- Stiffens the joint where a crank tube butts against the rear wall of a crossbeam in a tilting glass lifter. Two are fitted, side by side.
- Datum: underside of both tubes, which lie in one plane, below the beam's centre line; x runs back along the crank, y up.
- Crossbeam: x = -25 to 25. Crank tube: from x = 25 back.
- Both tubes are 50 mm square with a 4 mm wall and 6 mm outside corners.
- Each rib's outer face lines up with a side wall of the crank tube.
- Load: 1,760 N m of bending at x = 25 with the rated pane, twice that at proof test. The crank's end is pushed down.
- 200 a year.

Butted alone, the crank tube would push on the beam's thin rear wall and pull its square section out of shape. A rib that runs under both tubes passes part of the force straight into the beam's underside.

I cut it from 12 mm S355 by laser. That thickness reaches past the tube's 6 mm corner radius, so half of it bears on flat wall. The rib runs from x = -21, almost the beam's full width, to x = 100.

It is deepest, 24 mm, from x = 25 to 40, at the joint. There two ribs raise the section modulus from 9.8 to about 17 cm³, and 1,760 N m gives some 103 MPa instead of 180.

Both ends taper to 4 mm, so the stiffness fades out and does not end in a hard step at the weld. Beyond x = 100 the tube is on its own.

CAD program (OpenSCAD, mm):

```openscad
// Crank rib. Origin under the crossbeam's middle; x runs back along the crank tube.

$fn = 96;

HEAVY = 12;
// two ribs under the crank's root keep the crossbeam's section square
RIB_Y = [-21, 100];
RIB_KNEE = [25, 40];
RIB_H = 24;
RIB_TOE = 4;

function unit(v) = v / norm(v);

// The arc of radius r that rounds corner p between a and b, on a convex counterclockwise outline.
function arc(a, p, b, r) =
    let (
        u = unit(a - p),
        v = unit(b - p),
        half = acos(u * v) / 2,
        centre = p + unit(u + v) * r / sin(half),
        start = p + u * r / tan(half) - centre,
        from = atan2(start.y, start.x),
        turn = 180 - 2 * half,
        steps = ceil($fn * turn / 360)
    )
    [for (i = [0 : steps]) centre + r * [cos(from + turn * i / steps), sin(from + turn * i / steps)]];

// A polygon of corners [x, y, radius].
module outline(corners) {
    n = len(corners);
    points = [for (c = corners) [c.x, c.y]];
    polygon([
        for (k = [0 : n - 1])
            each corners[k][2] > 0
                ? arc(points[(k + n - 1) % n], points[k], points[(k + 1) % n], corners[k][2])
                : [points[k]]
    ]);
}

front = RIB_Y[0];
back = RIB_Y[1];

linear_extrude(HEAVY)
    outline([
        [front, 0, 0],
        [front, -RIB_TOE, 2],
        for (y = RIB_KNEE) [y, -RIB_H, 10],
        [back, -RIB_TOE, 2],
        [back, 0, 0]
    ]);
```
